A front hub runs on two sealed 6205 bearings (25 x 52 x 15) on a fixed 25 mm spindle, and this part keeps their inner rings apart while an M20 x 1.5 nut clamps the stack with about 30 kN. The outer rings bear on a land in the hub 35 mm wide with a 46 mm bore, which turns round the part; the inner rings are 33.6 mm across outside. It runs dry inside the hub, and 120 are needed a year.

The length matters most. The nut's force must pass from ring to ring and not through the balls. A spacer shorter than the hub's land would load the bearings sideways as the nut is tightened. One of the land's own 35 mm could still end 0.12 mm short: 30 kN shortens the spacer by 110 / 206,000 × 35 = 0.02 mm, and a turning tolerance of ±0.1 mm could take off the rest. So I draw it 35.04 mm long and hold it to 35.02 to 35.06 mm over the plating, with both ends faced square. I ask the hub's designer to hold the land to 34.96 to 35.00 mm. The spacer is then at least 0.02 mm longer than the land, which is what the clamp takes up.

The second bearing is pressed in by both rings at once until it meets the spacer, while the first rests on both of its own. Were only the hub held, the press would push through the first one's balls. Its outer ring may stop up to 0.10 mm short of the land, where its press fit holds it; forced home, it would load the balls the other way.

I face and part it on the lathe from S355 tube, 32 mm outside with a 3 mm wall. The 26 mm bore slides over the spindle with 0.5 mm all round. The outside stays within the 33.6 mm inner ring, so it cannot touch the seal, and 7 mm clear of the turning hub.

The ring section is π × 29 × 3 = 273 mm². Under 30 kN it carries 110 MPa, less than a third of yield. Zinc plating keeps it from rusting to the spindle.

CAD program (CadQuery, mm):

```python
"""Bearing spacer."""

import cadquery as cq

BEARING = (25, 52, 15)
BEARING_AT = (-68, -18)
SPACER = (32, 3, BEARING_AT[1] - BEARING_AT[0] - BEARING[2] + 0.04)  # longer than the hub's land; +-0.02 over the plating

d, wall, length = SPACER

result = cq.Workplane("XY").circle(d / 2).circle(d / 2 - wall).extrude(length)
```
